This is a robotic mower's chassis and the lower half of its dry electronics housing. From a datum on the ground under the rear axle (x rearward, z up, mm) it carries two 52 mm gearmotors with faces at y ±140, z 111 and screws on a 56 mm square, caster stems in 10 mm bushes at (-396, ±122) from z 96 to 128, a 92 x 52 x 74 battery pushed up to z 137 at x 18, bumper guides at (-467, ±76) and (-306, ±171), and a cooling plate over a 54 x 88 opening at x -400. A wet cutting deck rises to z 203 on 8 mm rods at (-78, ±36), with a lead screw between them in a 16 x 5 bearing; a cover closes on a 3 mm cord at z 167.3; and a handle under z 98 pulls with 270 N; IP56 applies, and 100,000 are needed a year. The deck's arm swings 40° to the left (-y), and its two 5 mm leads pass the roof above it in sealing grommets, in 20 mm holes at (-192, 46) and (-160, 22). A rubber cap shuts each caster tower from inside. The tub also carries the main board at z 149, the sensor board at z 146 above the cooling plate's compute board, the lift motor on ears at z 218, the battery's plug at x 56, the rods' foot under the floor at z 60, a hatch that shuts the battery's bay with a foam gasket under the same floor, on screws at (-16, ±40) and (52, ±40), the nose fascia at (-468, ±50) and (-352, ±171), and two bumper springs on its front wall at y ±35, z 142.

The tub has to be stiff, watertight and full of seats, so it is one injection moulding in PP-GF30 with 3.5 mm walls and 1.5° draft.

The deck gets a well of its own, open below, with its roof at z 206, 3 mm above the deck's highest point. Wet grass stays outside the dry room. The rods end in blind sockets in that roof, so no water passes there; the lead screw gets a bearing seat with a seal seat under it.

The flange at z 165 carries two lips that form a channel 4 mm wide and 2.3 mm deep. The cord is squeezed by 23%, and 14 screw bosses spread the pull.

Slides form the drive seats in the side walls. Each caster tower is reamed to 10 mm in one pass after moulding, which lines up its two bushes. Moulded solid, these towers would be 16 to 17 mm thick beside 3.5 mm walls, so they would cool slowly, sink and hold voids. A core pin right through each, tapered from 9.7 to 9.4 mm, keeps their walls to 3.2 to 3.6 mm and leaves the reamer 0.15 to 0.3 mm a side. Ribs 2.4 mm thick stiffen the floors.

The part in CadQuery (millimetres):

```python
"""Tub."""

import math
import cadquery as cq


def both(points):
    """Each place, and its twin on the other side of the mower."""
    return [(x, side * y) for x, y in points for side in (-1, 1)]


def oblong(x0, x1, y0, y1, r=None):
    return [(x, y) if r is None else (x, y, r) for x, y in ((x0, y0), (x1, y0), (x1, y1), (x0, y1))]


WALL = 3.0  # large mouldings
THIN = 2.5  # trim and small mouldings
DRAFT = 1.0
FAR = 400  # a cut that runs clear of the piece
BIG, SMALL = 3.9, 2.9  # thread-forming screws
PILOT = {BIG: 3.1, SMALL: 2.3}
CLEAR = {BIG: 4.5, SMALL: 3.4}
BOSS = {BIG: 8.4, SMALL: 6.6}
CHAMFER = 0.8  # lead-in of rods, journals and their seats
FASCIA_SCREWS = [(-468, 50), (-352, 171)]
BAND_Z = 143
FRONT_POST = (-467, 76)
REAR_POST = (-306, 171)
BUMPER_POST_D = 8.1
POST_SHOULDER = 12.6
FENDER_D = 20
BUMPER_SPRING_Y = 35
BUMPER_SPRING_X = -476
BUMPER_PLAY = 0.5
HANDLE_Z = (68, 98)
HANDLE_SCREWS = [(91.5, 28), (91.5, 78)]
WHEEL_R = 111
CASTER_X = -396
CASTER_Y = 122
CASTER_TOWER_Z = 128
TOWER_TOP_D = 15.9
BUSH_SEAT = 10
TOWER_CORE = 9.7, 0.25  # the core pin's foot and draft; the reamer takes 0.15 to 0.3 a side
TUB_PLAN = [(-445, -150, 50), (-156, -150, 30), (-124, -128, 30), (100, -128, 40), (100, 128, 40), (-124, 128, 30), (-156, 150, 30), (-445, 150, 50)]
FLANGE_Z, FLANGE, TUB_DRAFT, TUB_WALL = 165, 14, 1.5, 3.5
SEAL_OUT = 1.4
JOINT_Z = 167.3
COVER_SCREWS = [(-454.8, 62), (-437.3, 142.3), (-335, 159.8), (-230, 159.8), (-80, 137.8), (48, 137.8), (109.8, 45)]
NOSE_FLOOR_Z, DECK_FLOOR_Z, BAY_FLOOR_Z, STEP_X, BAY_X = 96, 134, 60, -358, (-52, 82)
WELL_PLAN = [(-291, -50, 45), (-250, -124, 36), (-178, -124, 30), (-138, -62, 20), (-60, -62, 10), (-60, 74, 10), (-165, 74, 30), (-291, 50, 45)]
WELL_Z = 206  # underside of the roof over the cutter
TUB_RIBS = ([(DECK_FLOOR_Z, (x, -148), (x, 148)) for x in (-335, -310)] + [(DECK_FLOOR_Z, (x, y0), (x, y1)) for x, y0, y1 in (
    (-250, 59.5, 148), (-215, 66, 148), (-180, 72.5, 148), (-120, 75.5, 127), (-85, 75.5, 126), (-120, -126.5, -63.5), (-85, -126, -63.5))]
            + [(BAY_FLOOR_Z, (x, side * y), (x, side * 124)) for x, y in ((-2, 30), (26, 30)) for side in (-1, 1)])  # floor, and from where to where
HARNESS_FORKS = [(x, y) for x in (-250, -180, -85) for y in (86, 108)]
DECK_GROMMETS = {"blade": (-192, 46), "shift": (-160, 22)}
BATTERY_X = 18
BATTERY_SIZE = (92, 52, 74)
BATTERY_ROOF_Z = 137
PACK_PLUG_X, PACK_PLUG, PACK_PLUG_Z, PACK_PLUG_SCREW_Y = 56, (9, 17), (128, 146, 152), 14  # the pack plugs in as it is pushed home; nose, flange and top
HATCH_SCREWS = [(-16, 40), (52, 40)]
SPREADER_X, SPREADER_OPENING, SPREADER_SCREWS = -400, (54, 88), [(-420, 55), (-380, 55)]
GROMMET_HOLE = 20
MAIN_BOARD = oblong(-55, 48, -100, 100, 3), both([(-36, 78), (39, 78), (-8, 18)]), 149
SENSOR_WING = [(-439, 104, 3), (-408, 134, 3), (-380, 134, 3), (-380, 52, 3), (-420, 52, 3)]  # between the wings a hand reaches the compute board's sockets
SENSOR_BOARD = [(x, -y, r) for x, y, r in SENSOR_WING] + SENSOR_WING[::-1], both([(-428, 74), (-386, 98)]), 146
MOTOR_FACE_Y = 140
GEARBOX_D = 52
AXLE_SCREW = 28
LEAD_IN = 0.4
CUT_RANGE = (30, 100)
PIVOT_X = -114
TOWER = 36
ROD_Y = 36
ROD_D = 8
ROD_Z = (51.5, 213.5)
TOWER_X = PIVOT_X + TOWER
ROD_SEATS = (ROD_D - 0.06, ROD_D + 0.15)
LEAD_D = 8
JOURNAL_D = 5
THRUST_BEARING, LEAD_SEAL, ROOF_Z = (JOURNAL_D, 16, 5), (LEAD_D, 14, 4), WELL_Z + TUB_WALL  # the screw hangs in a 625-2RS, flush with the well's roof
CUFF = 4
BELLOWS_TOP_Z = 198
FOOT_SCREWS, LIFT_SCREWS, LIFT_EAR_Z = [(-38, 60), (-18, 60)], [(TOWER_X + 4, 21), (TOWER_X - 24, 21)], 218
SLIDER_Z = (30, 44)
LIFT_STOP_Y = 20
NUT_D = 12
BUMPER_SPRING = dict(wire=1.0, outer=10, active_coils=9, free_length=38, fitted_length=30)


def tan(degrees):
    return math.tan(math.radians(degrees))


def polar(r, degrees, about=(0, 0)):
    return about[0] + r * math.cos(math.radians(degrees)), about[1] + r * math.sin(math.radians(degrees))


def rounded(corners, inset=0.0):
    """A closed outline through corners (u, v, radius), moved inward by inset."""
    points = [cq.Vector(c[0], c[1]) for c in corners]
    turn = math.copysign(1, sum(a.cross(b).z for a, b in zip(points, points[1:] + points[:1])))
    bends = []
    for k, (c, p) in enumerate(zip(corners, points)):
        a, b = (p - points[k - 1]).normalized(), (points[(k + 1) % len(points)] - p).normalized()
        bend = math.copysign(1, a.cross(b).z)
        left = cq.Vector(-a.y - b.y, a.x + b.x) * (1 / (1 + a.dot(b)))
        p = p + left * (inset * turn)
        r = max(c[2] - inset * turn * bend, 0.3) if len(c) > 2 else 0
        back = r * abs(a.cross(b).z) / (1 + a.dot(b))
        bends.append((p - a * back, p + (left - left.normalized() * 1.0) * (r * bend), p + b * back))
    edges = []
    for (start, middle, end), following in zip(bends, bends[1:] + bends[:1]):
        if (start - end).Length > 1e-6:
            edges.append(cq.Edge.makeThreePointArc(start, middle, end))
        edges.append(cq.Edge.makeLine(end, following[0]))
    return cq.Wire.assembleEdges(edges)


def block(corners, z0, z1, draft=0.0, inset=0.0):
    """A body on an outline that is true at z0, and narrows toward z1 by the draft."""
    if not draft:
        face = cq.Face.makeFromWires(rounded(corners, inset).moved(cq.Location((0, 0, z0))))
        return cq.Solid.extrudeLinear(face, cq.Vector(0, 0, z1 - z0))
    return cq.Solid.makeLoft([rounded(corners, inset + abs(z - z0) * tan(draft)).moved(cq.Location((0, 0, z))) for z in (z0, z1)], True)


def sideways(profile, inset=0.0):
    """A side profile (x, z, radius), drawn across the mower."""
    return block(profile, -FAR, FAR, inset=inset).moved(cq.Location((0, 0, 0), (1, 0, 0), 90))


def peg(at, z0, z1, d, draft=0.0):
    """A round body on z, d across at z0, that narrows toward z1 by the draft."""
    plane, length = cq.Plane((*at, z0), (0.6, 0.8, 0), (0, 0, math.copysign(1, z1 - z0))), abs(z1 - z0)
    body = cq.Solid.makeCone(d / 2, d / 2 - length * tan(draft), length) if draft else cq.Solid.makeCylinder(d / 2, length)
    return body.moved(cq.Location(plane))


def turned(profile):
    """A body of revolution about z, from its half section (r, z)."""
    return cq.Workplane("XZ").polyline(profile).close().revolve(360, (0, 0), (0, 1)).val()


def boss(at, seat, root, screw):
    """A screw boss from its seat to the wall that carries it."""
    return peg(at, seat, root, BOSS[screw], -0.6)


def pilot(at, seat, floor, screw):
    """The cored hole of a thread-forming screw."""
    return peg(at, seat, floor, PILOT[screw], 0.55)


def rib(a, b, z0, z1, thick=2.0):
    """A drafted rib from a to b, thick at its root z0."""
    across = cq.Vector(a[1] - b[1], b[0] - a[0]).normalized() * (thick / 2)
    return block([(p[0] + s * across.x, p[1] + s * across.y) for p, s in ((a, 1), (b, 1), (b, -1), (a, -1))], z0, z1, 0.6)


def twins(shape):
    """A feature of the right side, and its mirror image."""
    return [shape, shape.mirror("XZ")]


def around(shape, count, start=0.0):
    return [shape.moved(cq.Location((0, 0, 0), (0, 0, 1), start + 360 * k / count)) for k in range(count)]


def lead_in_bore(at, mouth, floor, d, lead_in=CHAMFER):
    """A bore with a chamfer at its mouth."""
    r, way = d / 2, math.copysign(1, floor - mouth)
    return turned([(0, mouth), (r + lead_in, mouth), (r, mouth + way * lead_in), (r, floor), (0, floor)]).moved(cq.Location((*at, 0)))


def battery_bay(inset=0.0):
    length, width, _ = BATTERY_SIZE
    return block(oblong(BATTERY_X - length / 2, BATTERY_X + length / 2, -width / 2, width / 2, 4), BATTERY_ROOF_Z + inset, BAY_FLOOR_Z - 5, -DRAFT, -inset - 0.4)


def tub_body(inset=0.0):
    (x0, x1), ledge = BAY_X, HANDLE_Z[1]
    floor = [(-470, 220), (-470, NOSE_FLOOR_Z), (STEP_X, NOSE_FLOOR_Z, 4), (STEP_X + 3, DECK_FLOOR_Z, 2), (x0, DECK_FLOOR_Z, 2), (x0 + 2, BAY_FLOOR_Z, 5),
             (x1, BAY_FLOOR_Z, 5), (x1 + 1.2, ledge, 1), (120, ledge), (120, 220)]
    hull = block(TUB_PLAN, FLANGE_Z + inset, 50, TUB_DRAFT, inset * (1 - tan(TUB_DRAFT)))
    return cq.Workplane(obj=hull).intersect(sideways(floor, inset)).cut(battery_bay(inset))


def well(inset=0.0):
    return block(WELL_PLAN, DECK_FLOOR_Z - 4 + 2 * inset, WELL_Z + inset, 2, -inset)


def on_axle(side):
    """The face of a wheel's gearmotor: z points out of the mower."""
    return cq.Location((0, side * MOTOR_FACE_Y, WHEEL_R), (1, 0, 0), -90 * side)


def axle_screws():
    return both([(-AXLE_SCREW, AXLE_SCREW), (AXLE_SCREW, AXLE_SCREW)])


def axle_seat():
    """The collar and bosses that carry a drive unit, and their holes."""
    collar = [peg((0, 0), 0, -14.6, GEARBOX_D + 8, -DRAFT), *[boss(at, 0, -14.6, BIG) for at in axle_screws()], *around(rib((28, 0), (38, 0), -14.6, -1, 2.2), 4, 45)]
    holes = [peg((0, 0), 0, -19, GEARBOX_D + 0.8, 0.5), peg((0, 0), 0, -2.8, GEARBOX_D + 3.2), *[pilot(at, 0, -13, BIG) for at in axle_screws()]]
    return collar, holes


def tub_posts():
    """Place, floor and top of each hollow post under a board."""
    return [(at, NOSE_FLOOR_Z, SENSOR_BOARD[2]) for at in SENSOR_BOARD[1]] + [(at, BAY_FLOOR_Z, MAIN_BOARD[2]) for at in MAIN_BOARD[1][:4]]


def tub_sockets():
    """Place and floor of each closed boss that takes a screw from below."""
    return [(at, z) for places, z in ((SPREADER_SCREWS, NOSE_FLOOR_Z), (HATCH_SCREWS + FOOT_SCREWS, BAY_FLOOR_Z), (HANDLE_SCREWS, HANDLE_Z[1])) for at in both(places)]


def ear(at, z0, z1, d=14):
    """A lug from the chassis flange out to a place beside or ahead of it."""
    x, y = at
    toward = (x + 12, y) if x < TUB_PLAN[0][0] else (x - 7, y - math.copysign(12, y)) if x > 0 else (x, y - math.copysign(14, y))
    way = (cq.Vector(*toward) - cq.Vector(*at)).normalized() * (d / 2)
    corners = [(x - way.x - way.y, y - way.y + way.x, d / 2 - 1), (x - way.x + way.y, y - way.y - way.x, d / 2 - 1), (toward[0] + way.y, toward[1] - way.x), (toward[0] - way.y, toward[1] + way.x)]
    return block(corners, z0, z1)


def spreader_opening(x=0.0):
    length, width = SPREADER_OPENING
    return oblong(x - length / 2, x + length / 2, -width / 2, width / 2, 5)


def pack_plug_outline(x):
    length, width = PACK_PLUG
    return oblong(x - length / 2, x + length / 2, -width / 2, width / 2, 2)


def pack_plug_screws():
    return both([(PACK_PLUG_X, PACK_PLUG_SCREW_Y)])


def bumper_posts():
    """Place of each post that carries the bumper, and the size of its shoulder."""
    return [(at, d) for place, d in ((FRONT_POST, POST_SHOULDER), (REAR_POST, FENDER_D)) for at in both([place])]


def post_hollow(at, d):
    """Cores a bumper post from above, down to its screw's boss or round it."""
    shelf = BAND_Z - THIN
    if d == POST_SHOULDER:
        return peg(at, FLANGE_Z, shelf + 16, 7, DRAFT)
    return peg(at, FLANGE_Z, BAND_Z + BUMPER_PLAY + WALL, d - 2 * THIN + 0.6, DRAFT).cut(peg(at, BAND_Z, shelf + 16, BOSS[BIG], DRAFT))


def screw_seats():
    """The seats of the lead screw's bearing and seal in the well's roof, and the way through the spigot under them."""
    (_, bearing, wide), (_, seal, thick), at = THRUST_BEARING, LEAD_SEAL, (TOWER_X, 0)
    return [lead_in_bore(at, ROOF_Z, ROOF_Z - wide, bearing - 0.04, LEAD_IN), peg(at, ROOF_Z - 1, ROOF_Z - wide - thick - 0.3, seal),
            lead_in_bore(at, BELLOWS_TOP_Z - CUFF, WELL_Z, LEAD_D + 0.6, LEAD_IN)]


def channel(inner, outer):
    return block(TUB_PLAN, FLANGE_Z - 1, JOINT_Z, inset=outer).cut(block(TUB_PLAN, FLANGE_Z - 2, JOINT_Z + 1, inset=inner))


def tub_moulding():
    """The caster towers are cored here, and reamed afterwards."""
    under_flange, stems, rods = FLANGE_Z - WALL, both([(CASTER_X, CASTER_Y)]), both([(TOWER_X, ROD_Y)])
    collar, bores = axle_seat()
    shelf = BAND_Z - THIN
    spring_peg = turned([(0, -2.5), (6.5, -2.5), (6.5, 0), (3.7, 0), (3.4, 7), (1.7, 7), (1.5, -0.5), (0, -0.5)])
    spring_pegs = [spring_peg.moved(cq.Location((BUMPER_SPRING_X + BUMPER_SPRING["fitted_length"], y, BAND_Z - THIN / 2), (0, 1, 0), -90))
                   for y in (-BUMPER_SPRING_Y, BUMPER_SPRING_Y)]

    tub = tub_body().union(block(TUB_PLAN, under_flange, FLANGE_Z, inset=-FLANGE)).val()
    tub = tub.cut(tub_body(TUB_WALL).val()).fuse(well(TUB_WALL)).cut(well())
    # The flange: seal channel, cover bosses, and lugs for the fascia and the bumper's guide posts
    tub = tub.fuse(
        channel(4 - SEAL_OUT, 2 - SEAL_OUT), channel(-2 - SEAL_OUT, -4 - SEAL_OUT),
        *[peg(at, JOINT_Z, under_flange + 1, 8) for at in both(COVER_SCREWS)],
        *[peg(at, under_flange + 0.5, 153, 8.1, DRAFT) for at in both(COVER_SCREWS)],
        *[ear(at, under_flange, FLANGE_Z) for at in both(FASCIA_SCREWS)],
        *[part for at, d in bumper_posts() for part in (
            ear(at, under_flange, FLANGE_Z, d + 2.4),
            peg(at, BAND_Z + BUMPER_PLAY, under_flange + 0.5, d, -DRAFT),
            peg(at, BAND_Z + 1, shelf, BUMPER_POST_D))],
    )
    # The floor: caster towers, posts, bosses and ribs
    tub = tub.fuse(
        *[peg(at, CASTER_TOWER_Z, NOSE_FLOOR_Z + 1, TOWER_TOP_D, -DRAFT) for at in stems],
        *[rib(polar(6, a, at), polar(20, a, at), NOSE_FLOOR_Z + 1, CASTER_TOWER_Z - 8)
          for at in stems for a in (45, 135, 225, 315) if abs(polar(20, a, at)[1]) > CASTER_Y or a in (135, 225)],
        *[peg(at, top, floor + 1, 8.6, -DRAFT) for at, floor, top in tub_posts()],
        *[boss(at, MAIN_BOARD[2], BATTERY_ROOF_Z + 1, SMALL) for at in MAIN_BOARD[1][4:]],
        *[boss(at, z + 16.5, z + 1, BIG) for at, z in tub_sockets()],
        *[peg(at, WELL_Z + 1, ROD_Z[1] + 3, 14, DRAFT) for at in rods],
        *[rib(a, b, z + 1, z + 15, 2.4) for z, a, b in TUB_RIBS],
        *[rib((x - 10, y), (x + 10, y), DECK_FLOOR_Z + 1, FLANGE_Z + 5, 2.6) for x, y in HARNESS_FORKS],
        *[boss(at, PACK_PLUG_Z[1], BATTERY_ROOF_Z + 1, SMALL) for at in pack_plug_screws()],
        *[boss(at, LIFT_EAR_Z, WELL_Z + 1, SMALL) for at in both(LIFT_SCREWS)],
        peg((TOWER_X, 0), WELL_Z + 1, BELLOWS_TOP_Z, 21.4, DRAFT),
        peg((TOWER_X, 0), BELLOWS_TOP_Z + 1, BELLOWS_TOP_Z - CUFF, NUT_D),
        *twins(rib((TOWER_X + 11.5, LIFT_STOP_Y), (-59.3, LIFT_STOP_Y), WELL_Z + 1, CUT_RANGE[1] + SLIDER_Z[1], 3.4)),
        *[part.moved(on_axle(side)) for side in (-1, 1) for part in collar],
        *spring_pegs,
    )
    return tub.cut(
        *[hole.moved(on_axle(side)) for side in (-1, 1) for hole in bores],
        block(spreader_opening(SPREADER_X), NOSE_FLOOR_Z - 1, NOSE_FLOOR_Z + 4),
        *[peg(at, NOSE_FLOOR_Z - 1, CASTER_TOWER_Z + 1, *TOWER_CORE) for at in stems],
        *[pilot(at, JOINT_Z, 152, BIG) for at in both(COVER_SCREWS)],
        *[peg(at, FLANGE_Z + 1, under_flange - 1, CLEAR[BIG]) for at in both(FASCIA_SCREWS)],
        *[hole for at, d in bumper_posts() for hole in (pilot(at, shelf, shelf + 13.5, BIG), post_hollow(at, d))],
        *[hole for at, floor, top in tub_posts() for hole in (pilot(at, top, top - 9, SMALL), peg(at, top - 11.5, floor - 1, 5, -DRAFT))],
        *[pilot(at, MAIN_BOARD[2], BATTERY_ROOF_Z + 3.2, SMALL) for at in MAIN_BOARD[1][4:]],
        *[pilot(at, z, z + 14, BIG) for at, z in tub_sockets()],
        *[lead_in_bore(at, WELL_Z, ROD_Z[1], ROD_SEATS[1]) for at in rods],
        *screw_seats(),
        *[pilot(at, LIFT_EAR_Z, LIFT_EAR_Z - 8, SMALL) for at in both(LIFT_SCREWS)],
        *[peg(at, WELL_Z - 1, WELL_Z + 4, GROMMET_HOLE) for at in DECK_GROMMETS.values()],
        block(pack_plug_outline(PACK_PLUG_X), BATTERY_ROOF_Z - 1, BATTERY_ROOF_Z + 4, -DRAFT, -0.3),
        *[pilot(at, PACK_PLUG_Z[1], BATTERY_ROOF_Z + 1.4, SMALL) for at in pack_plug_screws()],
    )


moulded = tub_moulding()
tub = moulded.cut(*[peg(at, NOSE_FLOOR_Z - 1, CASTER_TOWER_Z + 1, BUSH_SEAT) for at in both([(CASTER_X, CASTER_Y)])])

result = cq.Workplane(obj=tub)
```
